This part carries eight 50 mL bottles in a centrifuge at 16,500 rpm. They are round-bottomed, 29 mm across, 104 mm or longer and 70 g full; they lie at 25 degrees to the axis, ending at 94 mm radius, and need 8 mm standing out.

Heights are from the base. The shaft has a 30 mm pilot up to 36 mm, then a 70 degree included cone, and two 6 mm pins, 56 mm apart, reaching 9 mm. On the axis, an M6 screw's 18.5 mm flange presses with 3.5 kN at 66.5 mm; its 12 mm nose reaches 5 mm lower. A lid seals on a flat at 95 mm, between radii 61.7 and 64.8 mm, and centres by a 132.1 mm lip reaching 4.4 mm down. Stay within 220 mm across, 4.5 kg and a third of yield. It meets 121 °C steam; 800 a year.

Each bottle pulls 0.070 × 1,728² × 0.0635 = 13.3 kN, so the middle stays solid and opposite pulls cancel through it. A free ring at the 96.9 mm outer radius already sees 79 MPa; 7075-T6 in a billet this thick allows about 120 MPa at a third of yield.

A plain cylinder would weigh about 6 kg. The skirt therefore follows the bottles at 25.5 degrees, with 2.5 mm of wall at the collar and an 18 mm nose radius below. The cavities are 29.4 mm bores, 92.7 mm deep, with hemispherical floors that support the bottle's end.

The body is turned from billet, drive seat first, and held by that seat while the cavities are drilled and milled at a tilt. The top is a 25 degree funnel, square to the cavities, so drills start cleanly. The pilot is bored to 30.03 mm to leave room for anodising. The collar is 131.9 mm across, and the screw's bore is 13 mm, with 0.5 mm of play round the nose.

The model, in CadQuery:

```python
"""Rotor body."""

from math import cos, radians, sin, tan
import cadquery as cq

PLACES, ANGLE = 8, 25
R_MIN, R_MAX = 33, 94
CAVITY_D = 29.4  # for the round-bottomed 50 mL bottle, 29 x 104 to 107
HEIGHT, COLLAR_H, RIM_R = 95, 8, 60.5
LIP_R, LIP_PLAY = 66.05, 0.1  # the collar centres the lid by its lip, also anodised and on a warm body
SKIRT_ANGLE, NOSE_R = 25.5, 18
WELL_R, WELL_Z, WELL_FILLET, BORE_D = 31, 66.5, 5, 13
HUB_D, HUB_DEPTH, SEAT_ANGLE = 30, 36, 35
HUB_OVER = 0.03  # the seat is bored over size, so that the pilot is H7 once anodised
DRIVE_HOLES, DRIVE_R, DRIVE_D, DRIVE_DEPTH = 2, 28, 6.2, 10
EDGE = 0.5
SIN, COS, TAN = sin(radians(ANGLE)), cos(radians(ANGLE)), tan(radians(ANGLE))
CAVITY_R, COLLAR_R, HUB_R = CAVITY_D / 2, LIP_R - LIP_PLAY, (HUB_D + HUB_OVER) / 2
MOUTH_R = R_MIN + CAVITY_R * COS
MOUTH_Z = HEIGHT - (RIM_R - MOUTH_R) * TAN
BALL_DEPTH = (R_MAX - CAVITY_R - MOUTH_R) / SIN  # from the mouth to the centre of the round floor
WELL_TOP = HEIGHT - (RIM_R - WELL_R) * TAN
SKIRT_TOP = HEIGHT - COLLAR_H
SKIRT_CORNER = COLLAR_R + SKIRT_TOP * tan(radians(SKIRT_ANGLE))
SEAT_TOP = HUB_DEPTH + (HUB_R - BORE_D / 2) / tan(radians(SEAT_ANGLE))
TURNS = [(k + 0.5) * 360 / PLACES for k in range(PLACES)]
BOTTLE_L = 104


def corner(r, z):
    """The corner of a half section at this (r, z)."""
    return cq.selectors.NearestToPointSelector((r, z, 0))


half = (
    cq.Sketch()
    .polygon([
        (HUB_R, 0), (SKIRT_CORNER, 0), (COLLAR_R, SKIRT_TOP), (COLLAR_R, HEIGHT), (RIM_R, HEIGHT), (WELL_R, WELL_TOP),
        (WELL_R, WELL_Z), (BORE_D / 2, WELL_Z), (BORE_D / 2, SEAT_TOP), (HUB_R, HUB_DEPTH), (HUB_R, 0),
    ])
    .vertices(corner(SKIRT_CORNER, 0)).fillet(NOSE_R).reset()
    .vertices(corner(WELL_R, WELL_Z)).fillet(WELL_FILLET).reset()
    .vertices(corner(HUB_R, 0) + corner(COLLAR_R, HEIGHT) + corner(BORE_D / 2, WELL_Z)).chamfer(EDGE).reset()
)
body = cq.Workplane("XZ").placeSketch(half).revolve(360, (0, 0, 0), (0, 1, 0))

# cavities, square to the funnel
mouth = cq.Plane(origin=(MOUTH_R, 0, MOUTH_Z), xDir=(COS, 0, SIN), normal=(-SIN, 0, COS))
ball = cq.Workplane(mouth).workplane(offset=-BALL_DEPTH).sphere(CAVITY_R, angle1=-90, angle2=0)
cavity = cq.Workplane(mouth).workplane(offset=-BALL_DEPTH).circle(CAVITY_R).extrude(BOTTLE_L).union(ball)
for turn in TURNS:
    body = body.cut(cavity.rotate((0, 0, 0), (0, 0, 1), turn))

funnel = max(body.faces().vals(), key=lambda face: len(face.innerWires()))
body = body.newObject([edge for wire in funnel.innerWires() for edge in wire.Edges()]).chamfer(EDGE)

body = (
    body.faces("<Z").workplane(origin=(0, 0, 0))
    .polarArray(DRIVE_R, 0, 360, DRIVE_HOLES)
    .cskHole(DRIVE_D, DRIVE_D + 2 * EDGE, 90, DRIVE_DEPTH)
)

result = body
```
